Two depth cameras look out through the skirt of an indoor robot. Each needs a window that hides the camera from people but not the people from the camera.

- The skirt has a flat-bottomed recess, 109 × 38 mm with fully round ends. The skirt is curved, so the recess is deepest in the middle and only 5.7 mm deep at the ends.
- In its floor is an opening of 94 × 29 mm with 5 mm corner radii, centred.
- The camera's front is 1 mm behind the recess floor. It sends and receives infrared light, and its view must not be bent.
- No screws or frame may show.
- The window is wiped clean and sometimes brushed by shoes and trolleys.
- 200 a year.

The camera works in infrared, so the window is black acrylic of a grade that passes infrared and looks opaque to the eye. Flat sheet doesn't bend the view, and laser cutting gives the outline with a clean edge and no tool.

The outline follows the recess at 108 × 37 mm with round ends, which leaves 0.5 mm all round for the skirt's tolerance. The window rests on the ledge round the camera's opening and is glued there, so nothing shows. The ledge under it is 7 mm wide at the ends and 4 mm along the sides. It narrows to 2 mm at the opening's corners, so the glue must be laid thinly there.

At 2 mm thick, the window's face stays almost 4 mm below the skirt's surface even at the ends. Shoes and trolleys meet the skirt first.

The model, in build123d:

```python
"""Sensor window."""

from build123d import *

WINDOW_W = 108
WINDOW_H = 37
WINDOW_T = 2


def rounded_rectangle(w, h, r, centre=(0, 0), plane=Plane.XY):
    with BuildSketch(plane) as sketch:
        with Locations(centre):
            if 2 * r >= min(w, h):
                SlotOverall(max(w, h), min(w, h), rotation=90 * (h > w))
            elif r:
                RectangleRounded(w, h, r)
            else:
                Rectangle(w, h)
    return sketch.sketch


def pad(w, h, z0, z1, r=0, centre=(0, 0), plane=Plane.XY, mode=Mode.ADD):
    extrude(rounded_rectangle(w, h, r, centre, plane.offset(z0)), z1 - z0, dir=plane.z_dir, mode=mode)


with BuildPart() as part:
    pad(WINDOW_W, WINDOW_H, 0, WINDOW_T, WINDOW_H / 2)

result = part.part
```
